A survey drone needs a removable cover over the equipment bay in its fuselage's back. Measured aft from the middle of the opening's front edge, the opening is 145 mm wide as far as 204 mm, 135 mm at 274 mm and 101 mm at its end at 365 mm; a ledge 1.1 mm below the outer surface runs round it, 7 mm wide at the sides and 32 mm deep at the rear. The cover must continue the fuselage's surface, whose ridge falls 20 mm over that length and whose sides lie about 7 mm (front) to 11 mm (rear) below the ridge; two turning bars, 39 mm either side of the middle, press 13 mm onto its front edge, an M3 screw holds it 339 mm aft, and air at 80 km/h pulls on it with about 15 N. The maker builds 300 aircraft a year.

The cover has to lie flush on a ledge and follow a surface that curves both ways, so a flat sheet would stand off at the edges. I vacuum-form it from ABS to the fuselage's own contour and rout the outline. It is 1.0 mm thick, which brings it level with the skin on a ledge 1.1 mm down.

The outline is 364 mm long and tapers from 144 to 100 mm, leaving a 0.5 mm seam all round. The front and rear corners have a 22 mm radius, and the bends along the sides are eased with a much larger one.

The pull of 15 N is spread over about 0.05 m², only 300 Pa. The crowned form, held by the bars and the screw, carries that without ribs. The bars press from outside, so the front edge needs no holes. The only hole is 3.4 mm, for the M3 screw at the rear.

The model, in FreeCAD:

```python
"""Main hatch, the cover in the back of the pod (the fuselage).

x runs to the right, y forward and z up. The middle of the opening's front edge is at (0, -95.5, 309), so aft is -y.
"""

import math
import FreeCAD as App
import Part
from FreeCAD import Vector

AXIS_Z = 235  # height of the fuselage's widest line
WING_Z = 260  # height below the cover, from which its outline is extruded upward
SHELL = 1.0  # thickness of the cover and of the fuselage's skin
DRAFT = 2  # degrees by which back and belly slope away from the middle to the sides
CLEAR = {2: 2.4, 3: 3.4, 4: 4.5, 5: 5.5}  # clearance holes, ISO 273 medium
POD_ROWS = [(370, 7, 228, 242, 2, 2), (365, 17, 219, 249, 2, 2), (350, 33, 203, 260, 2.1, 2.1), (320, 51, 184, 272, 2.2, 2.3),
            (280, 65, 167, 283, 2.3, 2.6), (220, 79, 150, 293, 2.5, 3), (150, 88, 138, 301, 2.9, 3.4), (75, 92, 132, 306, 3.5, 3.6),
            (0, 93, 130, 308, 4.3, 3.6), (-100, 93, 130, 309, 5, 3.6), (-220, 91, 130, 307, 5, 3.6), (-300, 86, 132, 303, 4.6, 3.6),
            (-380, 75, 145, 297, 4.4, 3.2), (-450, 62, 165, 290, 3.8, 2.6), (-515, 47, 186, 280, 2.6, 2.2), (-560, 35, 200, 270, 2, 2)]
POD_STATIONS = [370, 367, 362, 355, 345, 332, 315, 295, 270, 240, 205, *range(165, -241, -45), -280, -320, -360, -400, -440, -475, -505, -535, -560]
HATCH_OUTLINE = [(72, -96), (72, -300), (67, -370), (50, -460)]  # right half of the main hatch
HATCH_CORNER = 22
HATCH_SCREW = (0, -435)
FAR = 400  # past any piece's edge


def tan(degrees):
    return math.tan(math.radians(degrees))


def between(rows, at):
    """The row at a station, on curves that pass through the given rows and never overshoot them."""
    rows = sorted(rows)
    k = min(max(sum(r[0] <= at for r in rows) - 1, 0), len(rows) - 2)

    def rate(i):
        return [(v - u) / (rows[i + 1][0] - rows[i][0]) for u, v in zip(rows[i], rows[i + 1])]

    def slope(i):
        if i in (0, len(rows) - 1):
            return rate(min(i, len(rows) - 2))
        g, h = rows[i][0] - rows[i - 1][0], rows[i + 1][0] - rows[i][0]
        return [3 * (g + h) / ((2 * h + g) / p + (h + 2 * g) / q) if p * q > 0 else 0 for p, q in zip(rate(i - 1), rate(i))]

    step = rows[k + 1][0] - rows[k][0]
    t = (at - rows[k][0]) / step
    return [(1 + 2 * t) * (1 - t) ** 2 * a + t * (1 - t) ** 2 * step * p + t * t * (3 - 2 * t) * b + t * t * (t - 1) * step * q
            for a, b, p, q in zip(rows[k], rows[k + 1], slope(k), slope(k + 1))]


def hull_point(y, turn):
    _, wide, belly, back, above, below = between(POD_ROWS, y)
    c, s = math.cos(turn), math.sin(turn)
    high, n = (back - AXIS_Z, above) if s > 0 else (AXIS_Z - belly, below)
    reach = (abs(c) ** n + abs(s) ** n) ** (-1 / n)
    u, v = reach * c, reach * s
    return Vector(u * wide, y, AXIS_Z + v * (high - tan(DRAFT) * wide * abs(u)))


def hull_points(y, inset=0, count=32):
    """Round the hull at y, inset square to its surface."""
    points = []
    for k in range(count):
        turn = math.pi * (1 + 2 * k / count)
        along = hull_point(y + 0.2, turn) - hull_point(y - 0.2, turn)
        normal = along.cross(hull_point(y, turn + 0.01) - hull_point(y, turn - 0.01)).normalize()
        points.append(hull_point(y, turn) - Vector(normal.x, 0, normal.z) * (inset / (1 - normal.y ** 2)))
    return points


def hull_ring(y, inset=0):
    points = hull_points(y, inset)
    curve = Part.BSplineCurve()
    curve.interpolate(Points=points, PeriodicFlag=True, Parameters=[float(k) for k in range(len(points) + 1)])
    return Part.Wire([curve.toShape()])


def pod_body(inset=0):
    return Part.makeLoft([hull_ring(y, inset) for y in POD_STATIONS], True, False, False, 8)


def on_pod(pod, x, y):
    """The point where a vertical line meets the pod's back, and the skin's normal there."""
    line = Part.makeLine(Vector(x, y, AXIS_Z), Vector(x, y, FAR))
    point = max((v.Point for v in line.common(pod).Vertexes), key=lambda p: p.z)
    skin = max(pod.Faces, key=lambda f: f.Area)
    return point, skin.normalAt(*skin.Surface.parameter(point))


def both_sides(half):
    return [*half, *((-x, y) for x, y in reversed(half))][::-1]


def hatch_outline():
    points = [Vector(x, y, WING_Z) for x, y in both_sides(HATCH_OUTLINE)]
    ends = (HATCH_OUTLINE[0][1], HATCH_OUTLINE[-1][1])
    arcs = []
    for i, corner in enumerate(points):
        radius = HATCH_CORNER if corner.y in ends else 12 * HATCH_CORNER
        a = (points[i - 1] - corner).normalize()
        b = (points[(i + 1) % len(points)] - corner).normalize()
        half = a.getAngle(b) / 2
        reach = radius / math.tan(half)
        middle = corner + (a + b).normalize() * (radius / math.sin(half) - radius)
        arcs.append((corner + a * reach, middle, corner + b * reach))
    edges = []
    for i, (start, middle, end) in enumerate(arcs):
        edges.append(Part.Arc(start, middle, end).toShape())
        edges.append(Part.makeLine(end, arcs[(i + 1) % len(arcs)][0]))
    return Part.Face(Part.Wire(edges))


pod = pod_body()
hatch = hatch_outline().extrude(Vector(0, 0, FAR))
hatch = hatch.common(pod)
hatch = hatch.cut(pod_body(SHELL))
point, normal = on_pod(pod, *HATCH_SCREW)
hatch = hatch.cut(Part.makeCylinder(CLEAR[3] / 2, 6 * SHELL, point - normal * (3 * SHELL), normal))

result = hatch
Part.show(result)
```
